A sliding latch keeps a rack's door shut. It rides in the door's arm and catches on a 4 mm steel pin fixed to the rack. Origin: that pin's axis with the door shut; x outward, y forward.
- Pocket in the arm, anodised aluminium: x -8.5 to 2.2, y -27 to 22, 14.2 mm high. It is open toward the rack, at x -8.5; the thumb button and its screw hold the latch in.
- Sliding the latch 4 mm forward frees the door. The arm then moves 4 mm outward, so the pin comes to x -4 in the pocket.
- Pushed shut, the door must lock by itself.
- Spring: 5 mm across, axis x -3.1, 17 mm long between y 5 and 22. It pushes the latch rearward.
- A thumb button is held on the outer face by an M2.5 screw at y -15.
- A full rack tipped on its face loads the latch with up to 12 N at the pin.
- No grease near the plates; 720 a year.

Brass C360 runs dry against the steel pin and the anodised pocket, and it mills cleanly at this size. The block is 14 mm high, with 0.1 mm of play above and below.

A stepped notch in its outer face does the work. With the door shut, the nose lies 0.1 mm behind the pin and reaches 1.5 mm past its centre. Slid 4 mm forward, the nose clears the pin by 0.5 mm, and the deeper part of the notch lets the pin in by the 4 mm the door needs. Let go, the step rests against the pin; when the door is pushed shut, the spring snaps the nose back behind it.

The deep part leaves a neck 2 mm thick. Its stress is 12 N x 7 mm / 9.3 mm³ = 9 MPa, which is low for brass. The spring sits in a bore 5.4 mm wide and 6 mm deep, ending 2 mm before the notch.

CAD program (FreeCAD, mm):

```python
"""Latch. Its nose lies behind the catch pin; with the door open it waits on the pin, and snaps home as the door shuts.
Drawn in the rack's coordinates: the pin's axis stands at x 83.8, y -6, and y runs rearward."""

import FreeCAD as App
import Part
from FreeCAD import Vector

ARM_X = 75.3
CATCH = (83.8, -6)
SLIDE_Y = 9
LATCH_H = 14
LATCH_X = 86
SPRING_X = 80.7
SPRING_Y = -28
SPRING_L = 17
RIGHT = Vector(1, 0, 0)
AFT = Vector(0, 1, 0)


def pad(corners, low, high):
    """Extrudes an outline from low to high; a third number rounds that corner."""
    points = [Vector(c[0], c[1], low) for c in corners]
    solid = Part.Face(Part.makePolygon(points + points[:1])).extrude(Vector(0, 0, high - low))
    for x, y, r in (c for c in corners if len(c) > 2):
        middle = Vector(x, y, (low + high) / 2)
        solid = solid.makeFillet(r, [e for e in solid.Edges if e.CenterOfMass.distanceToPoint(middle) < 1e-4])
    return solid


x0, x1, y = ARM_X + 0.2, LATCH_X - 0.1, CATCH[1]
latch = pad([(x0, y - 11), (x1, y - 11), (x1, y - 3), (CATCH[0] - 2.1, y - 3, 1.6), (CATCH[0] - 2.1, y + 1.5, 0.5), (x0 + 2, y + 1.5, 1.6), (x0 + 2, y + 7, 1.6), (x1, y + 7),
             (x1, SLIDE_Y + 8), (x0, SLIDE_Y + 8)], -LATCH_H / 2, LATCH_H / 2)
latch = latch.cut(Part.makeCylinder(5.4 / 2, SPRING_Y + SPRING_L - y + 11, Vector(SPRING_X, y - 11, 0), AFT))
latch = latch.cut(Part.makeCylinder(2.5 / 2, x1 - x0, Vector(x0, SLIDE_Y, 0), RIGHT))

result = latch
Part.show(result)
```
